- With the cell inside it, this part lets a repairer shift a binocular's objective sideways to line up the two telescopes: any amount from 0 to 0.6 mm, in any direction.
- Datum: the shoulder at the inner end of the objective barrel's bore. The bore is 36 mm across and 9.8 deep.
- The cell is 34.04 mm outside and 9.2 long. Its lens axis lies 0.35 mm off the centre of its outside, and its beam is 30 mm wide.
- Both turn by hand from the front during setting, without rattle.
- Afterwards a flat washer presses on the cell's front face. The clamping force must pass from the cell through this part to the shoulder.
- Dust and damp; 40,000 a year.

To reach zero shift, this ring's throw must cancel the cell's, so its bore is also 0.35 mm off centre. The two together then reach 0.7 mm.

It is turned from 6061 aluminium tube, with the bore cut in a second, offset chucking, and anodised black against stray light. The outside is 35.94 and the bore 34.1: each fit has 0.06 mm, of which the coats take about 0.02. The wall runs from 0.57 to 1.27 mm round the ring.

A 0.7 mm flange at the inner end lies between the cell and the barrel's shoulder and carries the clamping force. Its hole is 31 mm at the narrowest, because the beam can lie 0.35 mm off the hole's centre and needs 30.7. The ring is 9.6 long, so its front ends 0.3 mm behind the cell's and the washer presses the cell alone. A 1.6 x 0.8 slot across the front takes a spanner.

The model, in CadQuery:

```python
"""Eccentric ring, with its front face at z = 0; the flange meets the barrel's shoulder at z = 9.6."""

import cadquery as cq

BREAK = 0.2
FIT, COAT = 0.04, 0.02  # play of running fits; what anodising takes from it
APERTURE = 30
RING_D, CELL_D, CELL_Z, CELL_H, RING_FLANGE, THROW = 36, 34.1, 3.5, 9.2, 0.7, 0.35
SLOT = (1.6, 0.8)
CELL_TOP = CELL_Z + CELL_H

z = CELL_Z + 0.3
length = CELL_TOP + RING_FLANGE - z
seat = CELL_TOP - z
outer_r = (RING_D - FIT - COAT) / 2
cell_r = CELL_D / 2

# The turned outside, with its square edges broken
ring = (
    cq.Workplane("XZ")
    .polyline([
        (0, 0),
        (outer_r - BREAK, 0),
        (outer_r, BREAK),
        (outer_r, length - BREAK),
        (outer_r - BREAK, length),
        (0, length),
    ])
    .close()
    .revolve(360, (0, 0, 0), (0, 1, 0))
)

# The bore lies off centre
bore = (
    cq.Workplane("XZ", origin=(THROW, 0, 0))
    .polyline([
        (0, 0),
        (cell_r + BREAK, 0),
        (cell_r, BREAK),
        (cell_r, seat),
        ((APERTURE + 1.4) / 2, seat),
        ((APERTURE + 1) / 2, length),
        (0, length),
    ])
    .close()
    .revolve(360, (0, 0, 0), (0, 1, 0))
)

slot = cq.Workplane("XY").box(SLOT[0], 50, 2 * SLOT[1])

result = ring.cut(bore).cut(slot)
```
